- Middle gear of a small reducer. It slows its driver 3 to 1 and drives the next gear at 2 to 1.
- It turns loose on an acetal shaft of 5.45 mm, 1,000 rpm faster than the shaft. Heights z are along that shaft.
- Driver: 12 teeth, module 0.5, 20°, shift +0.3, axis 11.9 mm away, face from z = −3.05 to 1.9. Below its teeth is a disc of 7.05 mm radius, with upright teeth reaching z = −1.87.
- Driven wheel: 32 teeth, shift −0.4, on the same far axis, face from z = 3.4 to 5.0.
- End stops: z = −3.5 below, and a gear's face at 5.3 above.
- Radius free for the gear: 9.58 mm.
- Torque 0.0045 N m; greased.
- 10,000 a year.

PA6 running on an acetal shaft wears less than acetal on itself, and the moulded bore of 5.65 mm needs no bush.

The ratios ask for 36 teeth and 16. Sixteen is also about the least that fits over this shaft: the root radius is 3.58 mm against a bore radius of 2.83, which leaves 0.75 mm of wall. A 12-tooth pinion with the same shift has its root at 2.58 mm, inside the bore.

An 8.2 mm hub lifts the 36-tooth wheel to z = −1.2, so it passes 0.67 mm above the upright teeth of the driver's disc. The wheel is 2.6 mm wide. The pinion runs on to z = 5.2 and spans the driven wheel.

Both sets of teeth are cut in one mould half, so they stay true to each other. The gate sits in a notch 0.6 mm deep in the hub's face, and its stub stays off the end stop.

The model, in CadQuery:

```python
"""Second gear."""

from math import acos, cos, pi, radians, sin, tan
import cadquery as cq

SHAFT_D = 5.45
JOURNAL_D = SHAFT_D + 0.2
MODULE, PRESSURE_ANGLE, BACKLASH = 0.5, 20, 0.1
LARGE_TEETH = 36
SECOND_TEETH = 16
SHIFT, SECOND_SHIFT = 0.3, 0.4
BORE_LEAD = 0.3
SECOND_Z = (-3.4, -1.2, 1.4, 5.2)  # hub, wheel, pinion, top
SHAFT_HUB_D = 8.2
GATE_NOTCH_W, GATE_SINK = 2, 0.6  # a notch in one side of the hub keeps the gate's stub below the thrust face


def polar(r, angle):
    return r * cos(angle), r * sin(angle)


def involute(angle):
    return tan(angle) - angle


def half_tooth(teeth, shift, r):
    """Half the angle that an involute tooth takes at radius r."""
    alpha, pitch_r = radians(PRESSURE_ANGLE), MODULE * teeth / 2
    thickness = MODULE * (pi / 2 + 2 * shift * tan(alpha)) - BACKLASH / 2
    return thickness / (2 * pitch_r) + involute(alpha) - involute(acos(min(pitch_r * cos(alpha) / r, 1)))


def spur(teeth, shift, z):
    """A spur gear's outline at height z, with a tooth on +x."""
    pitch_r = MODULE * teeth / 2
    tip, root = pitch_r + MODULE * (1 + shift), pitch_r - MODULE * (1.25 - shift)
    start = max(pitch_r * cos(radians(PRESSURE_ANGLE)), root)
    middle = (start + tip) / 2
    foot, low, mid, high = [half_tooth(teeth, shift, r) for r in (root, start, middle, tip)]
    outline = cq.Workplane("XY", origin=(0, 0, z)).moveTo(*polar(root, -foot))
    for k in range(teeth):
        a = 2 * pi * k / teeth
        if start > root:
            outline = outline.lineTo(*polar(start, a - low))
        outline = (
            outline.threePointArc(polar(middle, a - mid), polar(tip, a - high))
            .threePointArc(polar(tip, a), polar(tip, a + high))
            .threePointArc(polar(middle, a + mid), polar(start, a + low))
        )
        if start > root:
            outline = outline.lineTo(*polar(root, a + foot))
        outline = outline.threePointArc(polar(root, a + pi / teeth), polar(root, a + 2 * pi / teeth - foot))
    return outline.close()


def gear_bore(d, bottom, top):
    """A running bore with a lead-in at each end."""
    return (
        cq.Workplane("XZ")
        .polyline([
            (0, bottom),
            (d / 2 + 0.2, bottom),
            (d / 2, bottom + BORE_LEAD),
            (d / 2, top - BORE_LEAD),
            (d / 2 + 0.2, top),
            (0, top),
        ])
        .close()
        .revolve(360, (0, 0), (0, 1))
    )


hub, wheel, pinion, top = SECOND_Z

notch_top_w = GATE_NOTCH_W - 2 * GATE_SINK / tan(radians(80))
notch = (
    cq.Workplane("YZ", origin=(0, 0, hub))
    .polyline([
        (-GATE_NOTCH_W / 2, 0),
        (GATE_NOTCH_W / 2, 0),
        (notch_top_w / 2, GATE_SINK),
        (-notch_top_w / 2, GATE_SINK),
    ])
    .close()
    .extrude(SHAFT_HUB_D / 2)
)

result = (
    cq.Workplane("XY", origin=(0, 0, hub))
    .circle(SHAFT_HUB_D / 2)
    .extrude(wheel - hub)
    .union(spur(LARGE_TEETH, -SHIFT, wheel).extrude(pinion - wheel))
    .union(spur(SECOND_TEETH, SECOND_SHIFT, pinion).extrude(top - pinion))
    .cut(gear_bore(JOURNAL_D, hub, top))
    .cut(notch)
)
```
